This upright is the spine of a serving robot: it carries a shelf behind it and a screen on top, and hides the cables.

Datum: the lower end, on the axis; y runs backward.

- Length 635 mm.
- Both ends meet plates with M6 clearance holes at (±36, ±16). The lower plate also has 4 mm dowels at (±44, 0), standing 6 mm proud.
- The shelf's block sits on the rear face, held by four M5 screws at x = ±14, at heights of 472 and 491 mm. They enter 8 mm.
- Loads: 46 N m tilting backward at the foot; up to 800 N pull on each upper shelf screw.
- Two cables pass inside, one with a plug of up to 14 by 13.4 mm.
- In guests' view: no visible joints or fasteners on front and sides.
- Volume: 600 a year.

Everything this column needs except its threads and dowel bores runs along its length, so it is an aluminium extrusion. A year's need is about 380 m of one profile. It is sawn, drilled, tapped and powder-coated.

The outline is 100 by 60 mm with R18 corners. It encloses the end screws and the dowels, the outermost at 44 mm. As a beam, walls of 2.5 mm are enough: 46 N m gives about 3 MPa.

Four 12 mm bosses in the corners are tapped M6, 22 mm deep, at both ends. The worst foot screw is pulled with about 460 N. Two side ribs take the dowels. A bare 2.5 mm wall would hold only three turns of an M5 thread, so two pads thicken the rear wall to 8 mm under the shelf screws.

Between bosses and pads a way of about 60 by 49 mm stays open, and the cable's plug passes easily.

The model, in FreeCAD:

```python
"""Column."""

import math
import FreeCAD as App
import Part
from FreeCAD import Vector

SIDES = (1, -1)  # the robot's left, its right


def inset(plan, by):
    """A rounded rectangle (width, depth, corner radius), smaller all round."""
    return plan[0] - 2 * by, plan[1] - 2 * by, plan[2] - by


def four(x, y):
    return [(i * x, k * y) for i in SIDES for k in (-1, 1)]


def pair(x, y=0):
    return [(i * x, y) for i in SIDES]


TAP_DRILL = {3: 2.5, 4: 3.3, 5: 4.2, 6: 5.0}
UPPER_Z = 220
UPPER_T = 4
FOOT_T = 6
FOOT_Z = UPPER_Z + UPPER_T
COLUMN = (100, 60, 18)
COLUMN_TOP_Z = 865
COLUMN_Z = FOOT_Z + FOOT_T
COLUMN_L = COLUMN_TOP_Z - COLUMN_Z
COLUMN_WALL, PORTS, PORT_BOSS, PORT_THREAD = 2.5, four(36, 16), 12, 22
DOWELS = pair(44)
DOWEL_D = 4
DOWEL_DEEP = 8
COLUMN_PAD = (12, 8)  # ribs that take the shelf's screws
BLOCK_Z = 711.5
BLOCK_SCREW_X = 14
BLOCK_SCREWS = four(BLOCK_SCREW_X, 9.5)


def rounded_bar(width, depth, radius, x=0, y=0):
    """A bar as long as the column, with rounded upright edges, centred on x, y."""
    bar = Part.makeBox(width, depth, COLUMN_L, Vector(x - width / 2, y - depth / 2, 0))
    return bar.makeFillet(radius, [e for e in bar.Edges if e.BoundBox.ZLength > COLUMN_L / 2])


def slot_bar(length, width, x):
    """An upright bar of slot section, centred on x."""
    r = width / 2
    a, b = x - length / 2 + r, x + length / 2 - r
    wire = Part.Wire([
        Part.LineSegment(Vector(a, -r, 0), Vector(b, -r, 0)).toShape(),
        Part.Arc(Vector(b, -r, 0), Vector(b + r, 0, 0), Vector(b, r, 0)).toShape(),
        Part.LineSegment(Vector(b, r, 0), Vector(a, r, 0)).toShape(),
        Part.Arc(Vector(a, r, 0), Vector(a - r, 0, 0), Vector(a, -r, 0)).toShape(),
    ])
    return Part.Face(wire).extrude(Vector(0, 0, COLUMN_L))


def column_bore():
    room = inset(COLUMN, COLUMN_WALL)
    ribs = []
    for x, y in PORTS:
        angle = math.degrees(math.atan2(math.copysign(1, y), math.copysign(1, x)))
        place = App.Placement(Vector(x, y, 0), App.Rotation(Vector(0, 0, 1), angle)).toMatrix()
        ribs.append(Part.makeCylinder(PORT_BOSS / 2, COLUMN_L).transformed(place))
        ribs.append(Part.makeBox(PORT_BOSS, 4, COLUMN_L, Vector(0, -2, 0)).transformed(place))
    for x, y in pair(room[0] / 2):
        ribs.append(slot_bar(16, 9, x))  # ribs for the dowels
    for x, y in pair(BLOCK_SCREW_X, COLUMN[1] / 2):
        ribs.append(rounded_bar(COLUMN_PAD[0], 2 * COLUMN_PAD[1], 2, x, y))
    return rounded_bar(*room).cut(ribs)


column = rounded_bar(*COLUMN).cut(column_bore())

holes = []
for x, y in PORTS:
    holes.append(Part.makeCylinder(TAP_DRILL[6] / 2, COLUMN_L, Vector(x, y, 0)))
    for z in (0, COLUMN_L - PORT_THREAD):
        holes.append(Part.makeCylinder(3, PORT_THREAD, Vector(x, y, z)))  # M6
for x, y in DOWELS:
    holes.append(Part.makeCylinder(DOWEL_D / 2 + 0.05, DOWEL_DEEP, Vector(x, y, 0)))
for x, z in BLOCK_SCREWS:
    start = Vector(x, COLUMN[1] / 2, BLOCK_Z + z - COLUMN_Z)
    holes.append(Part.makeCylinder(2.5, COLUMN_PAD[1] + 1, start, Vector(0, -1, 0)))  # M5

result = column.cut(holes).removeSplitter()
Part.show(result)
```
